We need the floor of a vibrating feeder bowl. Loose plastic caps, 20 mm across, are tipped onto it, up to 2.5 litres or 5 kg (50 N), and must drift out to the wall by themselves.

Heights count from the face that the bowl stands on, angles anticlockwise from above. The wall is 390 mm inside. A ramp of 2 mm sheet rises out of the floor along the wall, and caps must step onto its tip without an edge. Its inner edge is an arc through radius 188 mm at 160°, 152 at 90° and 135 at 13°. Its upper face lies 19.8 mm high at the first point and 33.1 at the second.

One person lifts the bowl, so weight matters. It shakes at 88 Hz, indoors and dry. Volume is 200 a year, which pays for no press die.

Caps leave the middle if the floor falls away from it, so this is a dome. With a radius of 600 mm it drops 32.6 mm to the wall, where it slopes 19°. A radius of 400 mm would be steeper, but would stand 51 mm high and take 1.1 litres more out of the bowl.

A shallow round shell suits spinning, which needs only a simple former. In 1.5 mm 304 it weighs about 1.4 kg; 3 mm would double that.

The rim is notched from 160° to 90°, along the ramp's inner edge with 0.35 mm of play. The ramp's foot sinks into the notch and its face comes level with the dome at the tip's inner corner. Left as it is rolled, the ramp would stand 1.4 mm proud at the wall, 18.8 mm high against the dome's 17.4, and miss the brief, since caps drift to just there. So the ramp's designer is asked to have its last 40 mm twisted down along the wall before it is welded in, by 1.4 mm at the tip's outer corner and by nothing at the inner one, which brings both level with the dome. The notch is open below and leaves room for this. The weld across the tip is then ground flush; whether caps still catch there is to be tested. At 90° the ramp's underside has risen 0.6 mm clear of the dome, so the notch can end there. Its two inner corners are rounded to 3 mm. A flange holds the blank while the outline is milled, and the floor is lined after welding.

The part in build123d (millimetres):

```python
"""Bowl floor. A shallow dome, notched so that the foot of the ramp lies flush with it; its origin is the crown, 50 mm above the face that the bowl stands on."""

import math
from build123d import *

BOWL_R = 195
THIN_T = 1.5
BUTT_GAP = 0.04  # degrees left open for the weld at the ends of the ramp
RING_W = 10
DOME_R = 600
TRACK_PITCH = 50
TRACK_START = 13 + 2 * 360
RAMP_TIP, RAMP_WAIST, RAMP_CORNER_R = (188, 160), (152, 90), 135
RAMP_NOSE_R, RAMP_PLAY = 3, 0.35  # where the ramp is let into the floor


def sin(angle):
    return math.sin(math.radians(angle))


def cos(angle):
    return math.cos(math.radians(angle))


def polar(radius, angle, z=0):
    return Vector(radius * cos(angle), radius * sin(angle), z)


def circle_through(places):
    arc = Edge.make_three_point_arc(*[polar(*place) for place in places])
    return arc.arc_center, arc.radius


def reach(places, angle, offset=0):
    """How far from the axis the arc through three places lies at this angle."""
    centre, radius = circle_through(places)
    along = centre.dot(polar(1, angle))
    return along + math.sqrt((radius + offset) ** 2 - centre.length ** 2 + along ** 2)


def arc(radius, start, end):
    return (radius, start), (radius, (start + end) / 2), (radius, end)


def part_arc(places, start, end, offset=0):
    """Three places from start to end on the arc through three others."""
    return [(reach(places, angle, offset), angle) for angle in (start, (start + end) / 2, end)]


def outline(*runs):
    """A sketch in plan: each run is an arc through three places or a single corner, and lines join the runs."""
    runs = [[polar(*place) for place in run] for run in runs]
    with BuildSketch() as plan:
        with BuildLine():
            for run, following in zip(runs, runs[1:] + runs[:1]):
                if len(run) == 3:
                    ThreePointArc(*run)
                if (following[0] - run[-1]).length > 1e-6:
                    Line(run[-1], following[0])
        make_face()
    return plan.sketch


def sector(inner, outer, start, end):
    return outline(arc(inner, start, end), arc(outer, end, start))


RAMP_END = TRACK_START % 360
RAMP_EDGE = (RAMP_TIP, RAMP_WAIST, (RAMP_CORNER_R, RAMP_END + BUTT_GAP))


def floor_notch():
    """The plan of what the floor gives up to the foot of the ramp."""
    start, end = RAMP_TIP[1] + BUTT_GAP, RAMP_WAIST[1]
    return outline(part_arc(RAMP_EDGE, start, end, -RAMP_PLAY), arc(BOWL_R + RING_W, end, start))


with BuildPart() as floor:
    with BuildSketch(Plane.XZ):
        with Locations((0, -DOME_R)):
            add(sector(DOME_R - THIN_T, DOME_R, 60, 90))
        Rectangle(BOWL_R, DOME_R, align=(Align.MIN, Align.MAX), mode=Mode.INTERSECT)
    revolve(axis=Axis.Z)
    with BuildSketch() as notch:
        add(floor_notch())
        fillet(notch.vertices().sort_by_distance((0, 0, 0))[:2], RAMP_NOSE_R)
    extrude(amount=TRACK_PITCH, dir=(0, 0, -1), mode=Mode.SUBTRACT)

result = floor.part
```
